The moving rod of a single-acting lifting ram pushes with 31 kN at 100 bar over a 405 mm stroke, in scale dust and heat; 25 are made a year. It slides in a gland with guide bands and seals for 63 mm, whose lips relax to 61.8 mm and are pushed on from the outer end. With the ram shut, 606 mm separate the seat of the rod eye, which has an M24 stud 34 mm long, from the barrel's end cap, and a guide piston 25 mm thick with a 36 mm spigot 3.5 mm high must fit in between; this piston also stops the stroke, which can pull on its joint with the full 31 kN.

Shut length fixes the plunger: 606 less 25 mm of piston leaves 581 mm. Buckling does not decide anything, since a solid 63 mm bar, even 1 m long and pinned at both ends, has a buckling load of about 1.6 MN. Solid bar is chosen because both ends can be threaded directly, with no welded plugs to leak.

The outer end takes M24, 40 mm deep; the eye's shoulder, not its thread, carries the push. The inner end has a recess 4 mm deep that centres the piston's spigot, and an M16 thread below it. At the end stop 31 kN on that screw is about 200 MPa.

Seals go on over the outer end, so it tapers to 59.9 mm over 4 mm, which is smaller than the relaxed lips.

The bar is hardened shaft steel, turned and ground, then hard-chromed 20 µm thick against rust and the scratching of scale.

The model, in CadQuery:

```python
"""Ram plunger."""

import cadquery as cq

PITCH = {3: 0.5, 4: 0.7, 5: 0.8, 6: 1, 8: 1.25, 10: 1.5, 12: 1.75, 14: 1.5, 16: 2, 20: 2.5, 24: 3, 27: 1.5}
TAP_DRILL = {d: round(d - pitch, 1) for d, pitch in PITCH.items()}
RUN = 0.06
RAM_SHUT = 316
BARREL_TOP = 355
CAP_SPIGOT = 10
PLUNGER_D = 63
ROD_EYE_L = 55
PISTON_H = 25
PLUNGER_L = BARREL_TOP - CAP_SPIGOT - PISTON_H + RAM_SHUT - ROD_EYE_L
PISTON_PILOT_D = 36
PISTON_PILOT_H = 4


def turn(points):
    """Revolves a half section, given as (radius, z), about Z."""
    return cq.Workplane("XZ").polyline(points).close().revolve(360, (0, 0), (0, 1))


def tap(d, depth):
    """Blind tapped holes, drilled three pitches deeper than the thread."""
    drill = TAP_DRILL[d]
    drilled = depth + 3 * PITCH[d]
    return turn([(0, 0), (d / 2, 0), (d / 2, depth), (drill / 2, depth), (drill / 2, drilled), (0, drilled + 0.3 * drill)])


r, seat, floor = (PLUNGER_D - RUN) / 2, PISTON_PILOT_D / 2, PLUNGER_L - PISTON_PILOT_H
result = (
    turn([(0, 0), (r - 1.5, 0), (r, 4), (r, PLUNGER_L - 1), (r - 1, PLUNGER_L), (seat + 0.5, PLUNGER_L), (seat, PLUNGER_L - 0.5),
          (seat, floor), (0, floor)])
    .cut(tap(24, 40))
    .cut(tap(16, 32).rotate((0, 0, 0), (1, 0, 0), 180).translate((0, 0, floor)))
)
```
